Inside our liquid sampler's base, a flat cable (20.3 x 1 mm) rolls in a loop above the main board. Design what it rolls on. It must also keep cable and acid drips off the board.

Datum: middle of the board's top face, x right, y back. Four M3 spacers at (±60, ±30) and a moulded M3 boss at (-133, -8) all end 18 up. The cable's lane is centred on y 12, and the loop touches down as far left as x -159. An M3 cable clamp, screws 27 apart across the lane, sits at x 22. Right of it the cable comes up from below, with its plug already on. That plug stands 16.9 high at (-53, 12). Two small plugs at (-33, 28) and (-19, 28) have leads arching to 18.3. Room: x -167 to 70, y -37 to 36. 800 a year.

The part needs a smooth, corrosion-resistant surface 18 mm above the board, and little strength. I take 1 mm stainless 304, laser cut with one fold, which needs no tooling at 800 a year.

It runs from x -163 to 69.5 and y -36.5 to 35.5, so the loop always lands on metal and all but the board's last 0.5 at the right is roofed. The front edge folds up 6 mm to keep the cable and liquid from running over.

A slot, 6 wide and 37 deep from the rear edge, lets the cable slide in sideways with its plug on. A notch, 36 x 9.5, clears the leads that arch above 18; it starts at y 26, 2 ahead of the small plugs' middle. The ribbon plug passes underneath with 1.1 to spare. Left of x -80 the rear edge steps in by 10, still 3 behind the lane.

The spacer holes are 3.8 for M3. The boss belongs to a moulding, so its hole is a slot along x. Two 4.2 holes take clinch nuts for the clamp.

Left open, the slot and the notch would let drips through 5.4 cm² straight over the board. A 1 mm stainless cover, 40 x 11.5, is therefore bonded over the notch with neutral-cure silicone; its underside is 19 up and clears the leads by 0.7. The cable is bedded in the same silicone at the slot's left edge as it is clamped. The slot is then plugged round it with closed-cell foam and sealed over.

Rear and right edges at y 33.5 and x 66, with no lip, would stop 1.5 and 4 short of the board's, and liquid on the shelf could run down onto it. So they lie at y 35.5 and x 69.5. A bead of the silicone, 3 high, fills the last 0.5 at the right edge and runs on along the rear edge, over the cover, to x -80, so that liquid leaves the shelf 10 left of the board. The four spacer screws and the clamp's two, which also pass through over the board, are set in silicone too. To get at the board, one cuts the silicone and lays it anew. The program draws the cover in its place, but not the foam and silicone.

CAD program (CadQuery, mm):

```python
"""Cable shelf. The flat cable's loop rolls on it, and it keeps the cable and drips off the main board. Its underside is z = 0; x and y start from the middle of the base, so the brief's datum is at (-27, -46, -18)."""

import cadquery as cq

WELL_X = 45
RIBBON_CLAMP_PITCH = 27
RIBBON_WAY = 21
SHELF_LEFT = -190
SHELF_RIGHT = WELL_X - 2.5
SHELF_FRONT = -82.5
SHELF_BACK = -10.5
SHELF_T = 1
SHELF_LIP = 6
SHELF_BOSS, SHELF_CLAMP_X, SHELF_SLOT_X, SHELF_SLOT_W = (-160, -54), -5, 7, 6
SHELF_NOTCH_X, SHELF_NOTCH_L, SHELF_NOTCH_W = -56, 36, 9.5  # over the plugs of the X motor and switch
SHELF_COVER_L, SHELF_COVER_W = 40, 11.5  # over the notch
SHELF_DRIP = 10  # liquid leaves the shelf this far left of the board
MAIN_L = 140
MAIN_AT = (WELL_X - 72, -46)
MAIN_HOLES = [(i * 60, j * 30) for i in (-1, 1) for j in (-1, 1)]
MAIN_RIBBON = (-53, 12)
LANE_Y = MAIN_AT[1] + MAIN_RIBBON[1]
CLEAR = {2.5: 2.9, 3: 3.4, 4: 4.5, 5: 5.5}
CLINCH_HOLE = 4.2
SHELF_SCREWS = [(MAIN_AT[0] + x, MAIN_AT[1] + y) for x, y in MAIN_HOLES] + [SHELF_BOSS]


def shelf_cutouts():
    holes = (
        cq.Workplane("XY")
        .pushPoints(SHELF_SCREWS[:-1])
        .circle(CLEAR[3] / 2 + 0.2)
        .pushPoints([SHELF_BOSS])
        .slot2D(1.5 + CLEAR[3] + 0.6, CLEAR[3] + 0.6)
        .pushPoints([(SHELF_CLAMP_X, LANE_Y + i * RIBBON_CLAMP_PITCH / 2) for i in (-1, 1)])
        .circle(CLINCH_HOLE / 2)
        # the cable is slid in from the edge, with its plug on
        .pushPoints([(SHELF_SLOT_X, SHELF_BACK)])
        .slot2D(2 * (SHELF_BACK - LANE_Y) + RIBBON_WAY + SHELF_SLOT_W, SHELF_SLOT_W, 90)
        .extrude(SHELF_T)
    )
    notch = (
        cq.Workplane("XY")
        .moveTo(SHELF_NOTCH_X, SHELF_BACK)
        .rect(SHELF_NOTCH_L, 2 * SHELF_NOTCH_W)
        .extrude(SHELF_T)
        .edges("|Z")
        .fillet(2)
    )
    # well left of the board it ends behind the lane
    corner = (
        cq.Workplane("XY")
        .moveTo(SHELF_LEFT, SHELF_BACK)
        .rect(2 * (MAIN_AT[0] - MAIN_L / 2 - SHELF_DRIP - SHELF_LEFT), 2 * (SHELF_BACK - LANE_Y) - RIBBON_WAY - 6)
        .extrude(SHELF_T)
        .edges("|Z")
        .fillet(2)
    )
    return holes, notch, corner


shelf = (
    cq.Workplane("YZ", origin=(SHELF_LEFT, 0, 0))
    .moveTo(SHELF_FRONT, SHELF_LIP)
    .lineTo(SHELF_FRONT, 2 * SHELF_T)
    .tangentArcPoint((2 * SHELF_T, -2 * SHELF_T))
    .lineTo(SHELF_BACK, 0)
    .lineTo(SHELF_BACK, SHELF_T)
    .lineTo(SHELF_FRONT + 2 * SHELF_T, SHELF_T)
    .tangentArcPoint((-SHELF_T, SHELF_T))
    .lineTo(SHELF_FRONT + SHELF_T, SHELF_LIP)
    .close()
    .extrude(SHELF_RIGHT - SHELF_LEFT)
)
for cutout in shelf_cutouts():
    shelf = shelf.cut(cutout)

# the notch's cover, cut as a flat piece of its own and bonded on; the foam and silicone aren't drawn
cover = (
    cq.Workplane("XY", origin=(SHELF_NOTCH_X, SHELF_BACK - SHELF_COVER_W / 2, SHELF_T))
    .rect(SHELF_COVER_L, SHELF_COVER_W)
    .extrude(SHELF_T)
)

result = shelf.union(cover)
```
